- Drive wheel of a floor robot, with the last gear stage inside it: 5 to 1, 78 rpm, 0.9 N m at peak. Carries up to 36 N.
- Datum: wheel axis; z = 0 is the tyre's inboard side, z grows outboard.
- Tyre: soft, bore Ø65, 15 wide, with a groove 2 × 0.5 at mid-width and six slots 3 × 0.8 across the bore.
- Axle: steel journal Ø8 between a head Ø11 × 1.8 (z = 0 to 1.8) and the gear case's face at z = 16.
- Pinion: 14 teeth, module 0.8, shift +0.3, on a centre 22.4 from the axis; teeth from z = 8.4 outward.
- The gear case carries a ring-shaped lip, 29.6 to 30.7 in radius, that ends at z = 13.5.
- Hair, grit and wet patches outside; grease on the teeth.
- 200,000 a year.

Five to one on a 14-tooth pinion means 70 internal teeth, on a 56 mm pitch circle that fits inside the 65 mm rim. Acetal suits both the teeth and the hub, which runs straight on the steel journal; it is moulded in one shot.

At peak, 0.9 N m on a 28 mm radius is 32 N. The pinion covers 4.6 mm of the teeth, so the root sees 32/(4.6 × 0.8 × 0.4) = 22 MPa, with a form factor of 0.4.

A plain web, 2.4 mm thick, shuts the inboard side against hair, with six ribs behind it. The outboard side is open for the pinion. There a rebate of 31 mm radius surrounds the lip with a 0.3 mm gap, as a labyrinth. The hub is 13.75 long, which leaves 0.45 of end float.

Six ribs across the rim drive the tyre, and a 0.5 mm bead keeps it from walking off. The mould parts at this bead.

CAD program (build123d, mm):

```python
"""Wheel."""

from functools import cache
from math import acos, cos, degrees, pi, radians, sin, tan
from build123d import *

DRAFT, RIB_DRAFT = 1.0, 0.6
SIDES = (1, -1)  # the two flanks of a tooth
TYRE_WIDTH = 15
RIM_D = 65
WHEEL_WEB, WHEEL_HUB, RIM_KEYS, AXLE_HEAD, AXLE_JOURNAL = (0.2, 2.6), (2, 15.75), 6, (11, 1.8), 8
SHROUD_LIP = (29.6, 30.7)
LIP_GAP = 0.3
RING_END = 13
MODULE = 0.8
RING_TEETH = 70
SHIFT = 0.3


def polar(r, angle, about=(0, 0)):
    return about[0] + r * cos(radians(angle)), about[1] + r * sin(radians(angle))


def disc(d, *places):
    with BuildSketch() as sketch:
        with Locations(*(place[:2] for place in places or [(0, 0)])):
            Circle(d / 2)
    return sketch.sketch


def poly(*corners):
    """A polygon; a third number rounds that corner."""
    with BuildSketch() as sketch:
        with BuildLine():
            Polyline([corner[:2] for corner in corners], close=True)
        make_face()
        for x, y, r in (corner for corner in corners if len(corner) > 2 and corner[2]):
            fillet(sketch.vertices().sort_by_distance((x, y, 0))[0], r)
    return sketch.sketch


def rect(x0, x1, y0, y1, r=0):
    return poly((x0, y0, r), (x1, y0, r), (x1, y1, r), (x0, y1, r))


@cache
def spur(teeth, shift=0.0, thinner=0.07, addendum=1.0, dedendum=1.25):
    """20 degree involute teeth, the first on +x; thinner is this gear's share of the backlash."""
    pitch_r, angle = MODULE * teeth / 2, radians(20)
    base, tip, root = pitch_r * cos(angle), pitch_r + MODULE * (addendum + shift), pitch_r - MODULE * (dedendum - shift)
    thick, start = MODULE * (pi / 2 + 2 * shift * tan(angle)) - thinner, max(base, root)
    half = lambda r: degrees(thick / 2 / pitch_r + tan(angle) - angle - tan(acos(base / r)) + acos(base / r))
    flank = [(r, half(r)) for r in (start, (start + tip) / 2, tip)]
    with BuildLine() as tooth:
        for way in SIDES:
            ThreePointArc(*(polar(r, way * a) for r, a in flank))
            if root < start:
                Line(polar(root, way * flank[0][1]), polar(start, way * flank[0][1]))
        Line(polar(tip, -flank[2][1]), polar(tip, flank[2][1]))
        Line(polar(root, flank[0][1]), polar(root, 360 / teeth - flank[0][1]))
    with BuildSketch() as sketch:
        make_face([edge.rotate(Axis.Z, 360 * k / teeth) for k in range(teeth) for edge in tooth.edges()])
    return sketch.sketch


def prism(sketch, z0, z1, taper=DRAFT, plane=Plane.XY, back=0):
    """The sketch, true at z0, extruded to z1 and narrowing on the way by taper; back carries it on behind z0."""
    way, solids = (1 if z1 > z0 else -1), []
    neutral = Plane(plane.origin + plane.z_dir * z0, z_dir=plane.z_dir * way)
    for face in sketch.faces():
        with BuildPart() as body:
            extrude(plane.offset(z0 - way * back) * face, abs(z1 - z0) + back, dir=neutral.z_dir)
            if taper:
                draft([f for f in body.faces() if abs(f.normal_at().dot(plane.z_dir)) < 0.5], neutral, taper)
        solids += body.solids()
    return solids


def turned(*profile):
    """A profile of (radius, z) revolved about z."""
    with BuildPart() as body:
        revolve(Plane.XZ * poly(*profile), Axis.Z)
    return body.part


def copies(solids, places):
    """The solids, once at each place."""
    solids = solids if isinstance(solids, list) else [solids]
    return [(place if isinstance(place, Location) else Pos(*place)) * solid for place in places for solid in solids]


def rim_keys(r):
    """Ribs across the rim that drive the tyre."""
    halves = [solid for end in (0.2, TYRE_WIDTH - 0.2) for solid in prism(rect(RIM_D / 2 - 1, r, -1.5, 1.5), TYRE_WIDTH / 2, end, RIB_DRAFT)]
    return copies(halves, [Rot(0, 0, 360 / RIM_KEYS * k) for k in range(RIM_KEYS)])


@cache
def make_wheel():
    """z = 0 is the tyre's inner side, where the wheel is a plain disc."""
    r, (web0, web1), (hub0, hub1), bore, mid = RIM_D / 2, WHEEL_WEB, WHEEL_HUB, AXLE_JOURNAL / 2 + 0.125, TYRE_WIDTH / 2
    head, rebate, edge = AXLE_HEAD[0] / 2 + 0.3, SHROUD_LIP[1] + LIP_GAP, TYRE_WIDTH - 0.2
    with BuildPart() as part:
        add(turned((bore, hub0 + 0.4), (bore + 0.4, hub0), (head, hub0), (head + 0.05, web0), (r - 0.1, web0), (r, mid - 2.4), (r, mid - 1), (r + 0.5, mid - 1), (r + 0.5, mid + 1), (r, mid + 1), (r, mid + 2.4),
                   (r - 0.1, edge), (rebate, edge), (rebate, RING_END), (20, RING_END), (20, web1), (head + 2.2, web1), (bore + 2.2, web1 + 2.4), (bore + 2.05, hub1), (bore, hub1)))
        add(rim_keys(r + 0.7))
        add(Part() + prism(spur(RING_TEETH, SHIFT, -0.15, 1.25, 0.9), RING_END, web1, 0.5) - prism(disc(20), 0, TYRE_WIDTH, 0), mode=Mode.SUBTRACT)
        add(copies(prism(rect(bore + 1, r - 7, -0.7, 0.7), web1, web1 + 3, 0), [Rot(0, 0, 60 * k) for k in range(6)]))
    return part.part


result = make_wheel()
```
